Fingers and laces must be kept out of the rear end of a small treadmill, where a 25 mm roller turns between side plates at x ±190 mm. From the roller's axis (y rearward, z up), the belt is 320 mm wide, 2 thick, and may wander 8 mm each way; the plywood deck, 378 wide, ends at y = −17 with its top at z = 12.5, and bars under its edges (x 170 to 190) end at the same y, between z −8.5 and −18.5. The guard may be screwed only to the deck's edges beside the belt, sees knocks from shoes, and is needed ten times a year.

The guard has two jobs: to cap the roller's bare ends, and to follow the belt round the back. One piece does both, so caps and bar can't shift against each other; their gaps to roller and belt still depend on how the deck is set. Its mixed curves and small number suit powder-printed PA12, which needs no mould.

Each cap starts 8 mm outside the belt's edge, as far as the belt may wander, and runs 2 mm off the roller. Between the caps, a bar 5.5 mm thick keeps 4 mm from the belt. It reaches from straight under the axis to 7 mm above it, and leaves the walking surface free.

Caps alone wouldn't keep fingers out: when the belt wanders 8 mm to one side, 16 mm of turning roller lie bare at the other, right beside the edge where the belt runs on. So each cap has a roof over the belt's edge, 5.5 mm thick and 4 mm above the belt, that reaches in to x = ±150 and runs from y = −30 over the roller and down to the bar. The belt's edge comes in to x = 152 at most, and so always lies under it. Where the belt leaves the deck bare, the slot under the roof's front is 6 mm high, and the roller begins 17.5 mm behind it; ISO 13857 asks for 10. The roofs cover 10 mm of a centred belt on each side, over its last 30 mm. The caps' tops are level with them, at z = 24, and the screws are therefore 25 mm long.

Each cap has a tongue that lies 39 mm along the deck, with two countersunk 3.5 mm wood screws and a sloped front edge. Below, a jaw bears on the end of the bar under the deck, so a kick from behind doesn't load the screws alone.

The part in build123d (millimetres):

```python
"""Rear guard. About the rear roller's axis: a cap over each bare end, and a nip bar that follows the belt between them. From each cap a roof reaches in over the belt's edge. A cap's tongue lies on the deck, and its lower jaw bears on the ledge's end."""

from build123d import *

SIDES = (-1, 1)
ROLLER_D = 25
ROLLER_PITCH = 450
BELT_W, BELT_T = 320, 2
DECK_L = 416
DECK_W = 378
GUARD_R, GUARD_TOP, GUARD_LIP, GUARD_TONGUE = 24, 24, 7, 56  # about the rear roller's axis
GUARD_BELT_GAP, GUARD_ROLLER_GAP, GUARD_EDGE_GAP = 4, 2, 8  # the first two keep fingers out; the third doubles when the belt wanders away from it, and so lies under a roof
GUARD_ROOF_X, GUARD_ROOF_L = 150, 30  # its inner edge, which the belt's edge never passes, and its length ahead of the roller's axis
GUARD_SCREW = (3.5, 25)
GUARD_HOLE = 4
GUARD_SCREW_YS = (180, 196)
GUARD_X = BELT_W / 2 + GUARD_EDGE_GAP
GUARD_HOLES = [(side * (GUARD_X + DECK_W / 2) / 2, y) for side in SIDES for y in GUARD_SCREW_YS]

deck_end, deck_top, bore = (DECK_L - ROLLER_PITCH) / 2, ROLLER_D / 2, ROLLER_D / 2 + GUARD_ROLLER_GAP
belt_bore = ROLLER_D / 2 + BELT_T + GUARD_BELT_GAP  # of nip bar and roofs
with BuildPart() as guard:
    with BuildSketch(Plane.YZ.offset(GUARD_X)):
        Circle(GUARD_R)
        Polygon((0, -GUARD_R), (0, GUARD_TOP), (6 - GUARD_TONGUE, GUARD_TOP), (-GUARD_TONGUE, deck_top + 1.5), (-GUARD_TONGUE, -GUARD_R), align=None)
        Circle(bore, mode=Mode.SUBTRACT)
        Polygon((0, -bore), (0, bore), (deck_end, bore), (deck_end, deck_top), (-GUARD_TONGUE, deck_top), (-GUARD_TONGUE, -GUARD_R), (deck_end, -GUARD_R), (deck_end, -bore), align=None, mode=Mode.SUBTRACT)
    extrude(amount=DECK_W / 2 - GUARD_X)
    with BuildSketch(Plane.YZ.offset(GUARD_ROOF_X)):  # roof, from the nip bar's lip up and forward over the belt
        Circle(GUARD_R)
        Circle(belt_bore, mode=Mode.SUBTRACT)
        with Locations((0, GUARD_LIP)):
            Rectangle(2 * GUARD_R, 2 * GUARD_R, align=(Align.MIN, Align.MIN), mode=Mode.INTERSECT)
        with Locations((0, GUARD_R)):
            Rectangle(GUARD_ROOF_L, GUARD_R - belt_bore, align=(Align.MAX, Align.MAX))
    extrude(amount=GUARD_X - GUARD_ROOF_X)
    mirror(about=Plane.YZ)
    with BuildSketch(Plane.YZ):
        Circle(GUARD_R)
        Circle(belt_bore, mode=Mode.SUBTRACT)
        with Locations((0, GUARD_LIP)):
            Rectangle(2 * GUARD_R, 2 * GUARD_R, align=(Align.MIN, Align.MAX), mode=Mode.INTERSECT)
    extrude(amount=GUARD_X, both=True)
    with Locations(*[(x, y - ROLLER_PITCH / 2, GUARD_TOP) for x, y in GUARD_HOLES]):
        CounterSinkHole(GUARD_HOLE / 2, GUARD_SCREW[0], GUARD_TOP - deck_top, 90)

result = guard.part
```
